Where a rack's 75 mm square upright stands on its 75 mm square floor rail, this piece ties the two together across their flush side faces. Take the rail's underside, on the upright's axis, as datum. M18 bolts pass through the upright at heights of 110 and 260 mm, and through the rail at 37.5 mm, 95 mm to either side. A bar dropped on the rack's arms bends the joint with 3.0 kNm in the plane of these faces, shared by one piece on each side. Some copies also have a 75 mm square cross tube welded to their face, centred at 37.5 mm. Above 300 mm the upright's face must stay free for a storage peg. Shins and mops touch it daily, and 3,000 are needed a year.

All four bolts go through flush faces, so a flat plate does the work with no bend. I cut it by laser from 8 mm S235, holes included, at 20 mm for the M18 bolts.

The foot is 250 mm wide, 30 mm beyond each rail bolt, and as tall as the rail. From there the sides slope in to the upright's own 75 mm at a height of 285 mm, 25 mm above the top bolt and below the 300 mm limit. The slope keeps width where the moment is: at the lower upright bolt the plate is still 221 mm wide. Half of 3.0 kNm on that section, some 65,000 mm³, is only 23 MPa.

The cross tube ends 37.5 mm from the axis and the rail bolts stand at 95 mm, so welds and washers keep clear of each other. Corners are rounded to 8 mm for shins. The plate is tumbled and powder coated.

The part in CadQuery (millimetres):

```python
"""Gusset."""

import cadquery as cq

SIDES = (-1, 1)
TUBE = 75
HALF = TUBE / 2
PLATE = 8
GUSSET_W, GUSSET_H, CORNER_R = 250, 285, 8
GUSSET_POST_HOLES, GUSSET_RAIL_PITCH = (110, 260), 190
BOLT_HOLE = 20
GUSSET_HOLES = [(0, z) for z in GUSSET_POST_HOLES] + [(k * GUSSET_RAIL_PITCH / 2, HALF) for k in SIDES]

w = GUSSET_W / 2
result = (
    cq.Workplane("XY")
    .polyline([(-w, 0), (w, 0), (w, TUBE), (HALF, GUSSET_H), (-HALF, GUSSET_H), (-w, TUBE)])
    .close()
    .extrude(PLATE)
    .edges("|Z")
    .fillet(CORNER_R)
    .faces(">Z")
    .workplane(origin=(0, 0, PLATE))
    .pushPoints(GUSSET_HOLES)
    .hole(BOLT_HOLE)
)
```
